- Connects the crank to the needle bar in a sewing head and turns rotation into a 32 mm stroke.
- Crank pin: 8 mm diameter, 16 mm from the shaft's axis.
- Needle bar pin: 8 mm diameter, parallel to the first and 40 mm from it.
- Each pin gets a sintered bronze bush, 8 × 12 × 8 mm.
- Crank face and needle bar stud stand 9 mm apart; the link swings between them without touching.
- 800 strokes a minute for two shifts a day. If the needle jams at mid-stroke, the drive pushes with about 360 N; near the ends of the stroke, with several times that.
- Lint about, little oil.
- One per head, 30 heads a year.

The two pins and the 9 mm gap leave few sizes open. I make the link 8 mm thick, which matches the bushes and leaves half a millimetre on each side.

Each eye has an outside radius of 8.5 mm round a bore of 12 H7. A standard sintered bush is already 0.028 to 0.046 mm over 12 mm outside (s7), so it goes in with 0.01 to 0.046 mm of interference, the usual press fit. In a bore of 11.97 mm that would be 0.06 to 0.08 mm, and the bush would close on its pin. Once pressed in, the bushes are sized to 8.03 mm with a smooth mandrel, so that they turn on the pins. The thinnest section is beside a bore: 2 × 2.5 × 8 = 40 mm². A jam at 360 N stresses it to 9 MPa, and ten times that force to 90 MPa, still well below yield. The pressure on a bush is 360/(8 × 8) = 5.6 MPa.

Between the eyes the sides curve in on a 30 mm radius to a waist 10 mm wide. That takes off moving mass and leaves no sharp corner.

C45 flat bar is milled to the outline. Both eyes are reamed in one set-up, because the bushes only run freely if the bores are parallel. For 30 links a forging die would not pay.

The part in build123d (millimetres):

```python
"""Needle link."""

import math
from build123d import *

LINK_L = 40
LINK_X = (237.5, 245.5)
LINK_BUSH_OD = 12  # the bores are reamed to H7; the bushes are s7 outside, which gives the press fit
HERE = Location()


def polar(r, angle):
    return r * math.cos(math.radians(angle)), r * math.sin(math.radians(angle))


def upward(edges):
    face = Face(Wire(edges))
    return face if face.normal_at().Z > 0 else -face


def disc(d, x=0, y=0):
    return Face(Wire.make_circle(d / 2, Plane((x, y, 0))))


def belted(*circles):
    """The sketch that a belt encloses when it runs anticlockwise round circles (x, y, r); a negative r presses it in."""
    ends = []
    for (x0, y0, r0), (x1, y1, r1) in zip(circles, circles[1:] + circles[:1]):
        turn = math.degrees(math.atan2(y1 - y0, x1 - x0) - math.acos((r0 - r1) / math.hypot(x1 - x0, y1 - y0)))
        ends.append((turn, Vector(x0, y0) + Vector(polar(r0, turn)), Vector(x1, y1) + Vector(polar(r1, turn))))
    edges = []
    for (x, y, r), (before, _, start), (after, end, onward) in zip(circles, ends[-1:] + ends, ends):
        sweep = (after - before) % 360 if r > 0 else -((before - after) % 360)
        edges += [Edge.make_three_point_arc(start, Vector(x, y) + Vector(polar(r, before + sweep / 2)), end), Edge.make_line(end, onward)]
    return upward(edges)


def slab(sketch, z0, z1):
    return Solid.extrude(sketch.moved(Pos(0, 0, z0)), (0, 0, z1 - z0))


def rod(d, z0, z1, x=0, y=0):
    return slab(disc(d, x, y), min(z0, z1), max(z0, z1))


def holes(points, d, depth, above=0):
    return [rod(d, -depth, above, x, y) for x, y in points]


def cut(place, *tools):
    add([tool.moved(place) for tool in tools], mode=Mode.SUBTRACT)


def link_outline():
    return belted((0, 0, 8.5), (LINK_L / 2, -35, -30), (LINK_L, 0, 8.5), (LINK_L / 2, 35, -30))


t = LINK_X[1] - LINK_X[0]
with BuildPart() as link:
    extrude(link_outline(), t)
    cut(HERE, *holes([(0, 0), (LINK_L, 0)], LINK_BUSH_OD, 0, t))

result = link.part
```
